Cables climb up the outside of a robot shoulder's right cheek, and need a cover that keeps out hose water and knocks. Take the origin where the swing axis leaves the cheek's flat face, x forward and z up, in mm. The face runs from x = −67 to 66 and up to z = 68. It has M4 threads at (55, 43), (−56, 44), (31, −78) and (−54, −89), and a ledge juts out below along z = −91 + 0.1x. The cable bundle, loose leads 11 mm thick in all, climbs near x = 0 and turns in at z = −35. Its middle runs 6.8 mm outside the face at z = −64 and 8.1 mm at z = −50. A 1.5 mm sponge gasket goes between and must end at 1 mm, however hard the screws are pulled. Above the axis, stay within 85 mm of it, because the arm sweeps past there. The cover comes off for cable changes. Quantity: 300 a year.

A curved, closed shell in a few hundred a year is a sand casting, here in A356, faced on the rim, drilled and painted. The wall is 4 mm, thin enough to be light and thick enough to pour and to take a knock.

The crown stands 20.5 mm off the cheek at the height of the axis, with 16.5 mm of room inside. Lower down, where the bundle climbs, the room is 12.4 mm at z = −64 and 14 mm at z = −50. The bundle reaches 12.3 and 13.6 mm there, so it all but touches the cover; its leads are loose and have space behind them, so a wall cast a little thick only pushes them back. The crown is curved to a 300 mm radius so that water runs off, and the flanks lean in from the rim, which also lets the pattern draw.

Round each screw a 6.5 mm boss reaches 1 mm past the rim and lands on the cheek. It fixes the gasket's squeeze, so a hard-pulled screw only presses metal on metal.

The screw heads are sunk, with 4 mm of metal under them. The two lower ones lie in channels that run out through the bottom edge, so they drain. The two upper ones have oval hollows. The bottom edge follows the ledge with a 0.8 mm gap and has 1.5° of draft.

The model, in build123d:

```python
"""Right shoulder cover.

x is forward and z up, but the origin is the robot's: the swing axis leaves the right cheek's face at (50, -89, 365).
The cover is modelled on the left cheek (+y) and mirrored at the end. The turret is the casting that has the cheeks and the ledge.
"""

import math
from collections import namedtuple
from functools import cache
from build123d import *

DRAFT = 1.5
COVER_WALL = 4
LEAD_IN = 0.5
GASKET_GAP = 1
LEDGE_Z, LEDGE_SLOPE = 269, 0.096  # the turret's ledge under the shoulder covers, at x = 0
CHEEK_OUT = 89
CHEEK_RIM = [(77, 266), (87, 278), (97, 300), (109, 331), (116, 365), (116, 395), (110, 412), (92, 423), (70, 431), (48, 433),
             (26, 431), (4, 424), (-12, 413), (-17, 395), (-17, 365), (-12, 333), (-11, 302), (-13, 280), (-13, 264), (2, 257), (30, 257), (58, 259)]
CHEEK_CREASE = [(74, 267), (83, 278), (93, 300), (104, 331), (110, 365), (107, 388), (100, 402), (86, 412), (68, 418), (49, 420),
                (30, 418), (13, 412), (-1, 402), (-9, 388), (-12, 365), (-8, 333), (-7, 302), (-10, 280), (-10, 265), (3, 259), (30, 259), (57, 261)]
SHOULDER_CROWN = [(230, 30, 95), (272, 35, 101.5), (320, 44, 107.5), (365, 49, 109.5), (440, 50, 107)]  # z, x and y of the crown's ridge
SHOULDER_CROWN_R = 300
CHANNELS = [[(71, 293), (104, 299), (68, 222), (45, 222)], [(-22, 283), (3, 284), (-13, 222), (-38, 222)]]
SHOULDER_SCREWS = [(105, 408, -2.5, 2.5), (-6, 409, 2.5, 2.5), (81, 287, 0, 0), (-4, 276, 0, 0)]
SEAT_T, SEAT_STOCK = 4, 0.8  # a cover's thickness under its screws
STOPS = {3: 5.2, 4: 6.5}  # bosses round a cover's screws, which bear on the link through the gasket
INDEX_W, INDEX_DEPTH = 4, 2  # width and depth of a key slot; this cover has none
PITCHES, HEADS, CLEAR = {2.5: 0.45, 3: 0.5, 4: 0.7, 5: 0.8, 6: 1, 10: 1, 16: 1.5, 20: 1, 24: 1.5}, {3: 5.5, 4: 7, 5: 8.5, 6: 10}, {3: 3.4, 4: 4.5, 5: 5.5, 6: 6.6}


def even(rows, count):
    """Rows at even steps, on curves that pass through the given ones and never overshoot them."""
    steps = [math.hypot(b[0] - a[0], max(abs(v - u) for u, v in zip(a[1:], b[1:]))) for a, b in zip(rows, rows[1:])]
    rates = [[(v - u) / h for u, v in zip(a, b)] for a, b, h in zip(rows, rows[1:], steps)]
    slopes = [rates[0], *([2 * p * q / (p + q) if p * q > 0 else 0 for p, q in zip(a, b)] for a, b in zip(rates, rates[1:])), rates[-1]]
    out = []
    for i in range(count):
        s, k = i * sum(steps) / (count - 1), 0
        while k < len(steps) - 1 and s > steps[k]:
            s, k = s - steps[k], k + 1
        t, h = s / steps[k], steps[k]
        out.append([(1 + 2 * t) * (1 - t) ** 2 * a + t * (1 - t) ** 2 * h * p + t * t * (3 - 2 * t) * b + t * t * (t - 1) * h * q
                    for a, b, p, q in zip(rows[k], rows[k + 1], slopes[k], slopes[k + 1])])
    return out


def inset(points, by):
    """An outline (x, z, anticlockwise) moved inward."""
    p = [complex(*q) for q in points]
    ways = [(b - a) / abs(b - a) + (c - b) / abs(c - b) for a, b, c in zip([p[-1], *p], p, [*p[1:], p[0]])]
    return [((q := b + 1j * by * w / abs(w)).real, q.imag) for b, w in zip(p, ways)]


def loop(points, y, like=None):
    """A smooth closed outline through points (x, z) at y, paced like another so that the two loft point to point."""
    like, run = like or points, [0]
    for a, b in zip(like, [*like[1:], like[0]]):
        run.append(run[-1] + math.dist(a, b))
    curve = Edge.make_spline([Vector(x, y, z) for x, z in points], periodic=True, parameters=run).geom_adaptor()
    ends = [(Vector(curve.Value(u)), Vector(curve.DN(u, 1))) for u in run]
    return Wire([Edge.make_bezier(a, a + da * (v - u) / 3, b - db * (v - u) / 3, b) for (a, da), (b, db), u, v in zip(ends, ends[1:], run, run[1:])])


def side_plane(y, side=1):
    """A plane across a link at y, looking outward on that side; see across() for places on it."""
    return Plane((0, side * y, 0), x_dir=(1, 0, 0), z_dir=(0, side, 0))


def across(points, side=1):
    return [(p[0], -side * p[1]) for p in points]


def turned(profile, plane=Plane.XY):
    """A profile (diameter, z) turned about the plane's z."""
    with BuildPart() as part:
        with BuildSketch(Plane(plane.origin, x_dir=plane.x_dir, z_dir=-plane.y_dir)):
            Polygon(*[(d / 2, z) for d, z in profile], align=None)
        revolve(axis=Axis(plane.origin, plane.z_dir))
    return part.part


def rod(d, z0, z1, plane=Plane.XY):
    return Solid.make_cylinder(d / 2, abs(z1 - z0), plane.offset(min(z0, z1)))


def crowned(rim, crease, y0, ridge, radius, wall=0):
    """A cover's body: flanks that rise from the rim at y0 to a crease, under a shallow crown. With a wall, its room."""
    ridge = even(ridge, 24)

    def height(x, z):
        _, middle, top = min(ridge, key=lambda row: abs(row[0] - z))
        return top - (x - middle) ** 2 / (2 * radius)

    top, wires = max(row[2] for row in ridge) + 1, []
    for k in range(6):
        y, ring = y0 - bool(wall) + (top - y0) * k / 5, []
        for (rx, rz), (cx, cz) in zip(rim, crease):
            rise = height(cx, cz) - y0
            t = (y - y0) / rise
            share, steep = (0.45 * t + 0.55 * t * t, 0.45 + 1.1 * t) if t < 1 else (1 + 1.2 * (t - 1), 1.5)
            ring.append((rx + (cx - rx) * share, rz + (cz - rz) * share, math.hypot(1, 0.85 * steep * math.dist((rx, rz), (cx, cz)) / rise)))
        points = [p[:2] for p in ring]
        points = [(x + (u - x) * f, z + (v - z) * f) for (x, z, f), (u, v) in zip(ring, inset(points, wall))]
        wires.append(loop(points, y, rim))
    roof = []
    for z, middle, top in ridge[::3] + ridge[-1:]:
        top, sag = top - wall, 130 ** 2 / (2 * radius)
        a, b = Vector(middle - 130, top - sag, z), Vector(middle + 130, top - sag, z)
        low = Vector(0, 40 - a.Y, 0)
        roof.append(Wire([Edge.make_bezier(a, Vector(middle, top + sag, z), b), Edge.make_line(b, b + low), Edge.make_line(b + low, a + low), Edge.make_line(a + low, a)]))
    return Solid.make_loft(wires) & Solid.make_loft(roof)


def scoops(screws, y, d, wall=0, oval=0):
    """The hollows that sink cover screws, from their seats at y outward; with a wall, the bosses behind them. Oval ones are longer by so much at each end."""
    def ring(x, z, dx, dz, t):
        middle, r = (x + dx * max(t, 0), y + 16 * t, z + dz * max(t, 0)), d / 2 + wall + (math.hypot(dx, dz) + 0.8) * max(t, -0.05)
        if oval:
            return Wire.make_ellipse(r + oval, d / 2 + wall + 3 * max(t, 0), Plane(middle, x_dir=(dx, 0, dz), z_dir=(0, 1, 0)))
        return Wire.make_circle(r, Plane(middle, x_dir=(0.6, 0, 0.8), z_dir=(0, 1, 0)))
    return [Solid.make_loft([ring(*screw, t) for t in (-0.6 * bool(wall), 3)], True) for screw in screws]


def pads(screws, y, d):
    """They carry the scoops' floors out to where a cover's flank has fallen away."""
    return [turned([(0, y + 0.5), (d + 0.2, y + 0.5), (d - 0.2, y + SEAT_T + 1.5), (0, y + SEAT_T + 1.5)], Plane((x, 0, z), x_dir=(1, 0, 0), z_dir=(0, 1, 0))) for x, z, *_ in screws]


def channel(outline, floor, rise=0, wall=0):
    """A flat channel in the cover's flank, with sloping sides; its floor comes out by rise for each mm down."""
    def ring(points, lift):
        return Wire.make_polygon([(x, floor + lift + rise * (LEDGE_Z - z), z) for x, z in points])
    points = outline[::-1]
    return Solid.make_loft([ring(inset(points, -1.4 * wall), -8 * bool(wall)), ring(inset(points, -14 - 1.4 * wall), 20)], True)


def ledge(lift, draft, y=CHEEK_OUT):
    """All that lies above the turret's ledge, outside the left cheek."""
    def ring(y):
        z = LEDGE_Z + lift + (y - CHEEK_OUT) * math.tan(math.radians(draft))
        return Wire.make_polygon([(-60, y, z - 60 * LEDGE_SLOPE), (140, y, z + 140 * LEDGE_SLOPE), (140, y, 460), (-60, y, 460)])
    return Solid.make_loft([ring(y), ring(130)], True)


@cache
def shoulder_cover_body(wall=0):
    y = CHEEK_OUT + GASKET_GAP
    with BuildPart() as body:
        add(crowned(CHEEK_RIM, CHEEK_CREASE, y, SHOULDER_CROWN, SHOULDER_CROWN_R, wall))
        add(ledge(0.8 + wall, DRAFT, y - 5), mode=Mode.INTERSECT)
        if not wall:
            add(pads(SHOULDER_SCREWS[:2], y, 10))
        add([*scoops(SHOULDER_SCREWS[:2], y + SEAT_T + SEAT_STOCK, 10, wall, oval=7), *(channel(outline, y + SEAT_T + SEAT_STOCK, 0, wall) for outline in CHANNELS)], mode=Mode.SUBTRACT)
    return body.part


Bore = namedtuple("Bore", "plane steps")  # steps from the mouth inward: diameter, depth, and True for a lead-in
Holes = namedtuple("Holes", "plane spots d depth")  # drilled
Spots = namedtuple("Spots", "plane spots d")  # spot faces, which end in the plane
Slot = namedtuple("Slot", "plane a b depth w", defaults=[INDEX_DEPTH, INDEX_W])  # for the index key or a dowel, between two centres


def on_axis(y, side=1, x=0, z=0):
    return Plane((x, side * y, z), x_dir=(1, 0, 0), z_dir=(0, side, 0))


def drill_depth(tapped):
    return tapped.depth if tapped.through else tapped.depth + 2 * PITCHES[tapped.m]


def bore_profile(steps):
    profile, z = [(0, 3)], 3
    for k, (d, depth, *lead) in enumerate(steps):
        if lead:
            profile += [(d + 2 * LEAD_IN, z), (d + 2 * LEAD_IN, 0)][:1 + (k == 0)] + [(d, min(z, 0) - LEAD_IN)]
        else:
            profile.append((d, z))
        profile.append((d, z := -depth))
    return [*profile, (0, z)]


def cuts(*features):
    """The solids that these features take away."""
    solids = []
    for f in features:
        if isinstance(f, Bore):
            solids.append(turned(bore_profile(f.steps), f.plane))
            continue
        if isinstance(f, Slot):
            with BuildPart() as slot:
                with BuildSketch(f.plane.offset(-f.depth)):
                    SlotCenterPoint(((f.a[0] + f.b[0]) / 2, (f.a[1] + f.b[1]) / 2), f.b, f.w)
                extrude(amount=f.depth + 2)
            solids.append(slot.part)
            continue
        if isinstance(f, Spots):
            profile = [(0, 0), (f.d, 0), (f.d, 5), (0, 5)]
        elif isinstance(f, Holes) or f.through:
            profile = [(0, 1), (f[2], 1), (f[2], -f.depth), (0, -f.depth)]
        else:
            core, end = f.m - PITCHES[f.m], -drill_depth(f)
            profile = [(0, 1), (f.m, 1), (f.m, -f.depth), (core, -f.depth), (core, end), (0, end - 0.18 * core)]
        tool = turned(profile)
        solids += [f.plane.location * Pos(x, y) * tool for x, y in f.spots]
    return solids


Cover = namedtuple("Cover", "body y screws m")  # y: the face that it is screwed to
SHOULDER_COVER = Cover(shoulder_cover_body, CHEEK_OUT, SHOULDER_SCREWS, 4)


def cover_seats(cover, side=1):
    plane, spots = side_plane(cover.y + GASKET_GAP + SEAT_T, side), across(cover.screws, side)
    return Spots(plane, spots, HEADS[cover.m] + 1), Holes(plane, spots, CLEAR[cover.m], SEAT_T + GASKET_GAP + 0.5)


@cache
def cover_shell(cover_body):
    return cover_body() - cover_body(COVER_WALL)


cover = SHOULDER_COVER
side = -1

with BuildPart() as shell:
    add(cover_shell(cover.body))
    add([rod(STOPS[cover.m], cover.y, cover.y + GASKET_GAP + 1, on_axis(0, 1, x, z)) for x, z, *_ in cover.screws])
    if side < 0:
        mirror(about=Plane.XZ, mode=Mode.REPLACE)
    for feature in cover_seats(cover, side):
        add(cuts(feature), mode=Mode.SUBTRACT)

result = shell.part
```
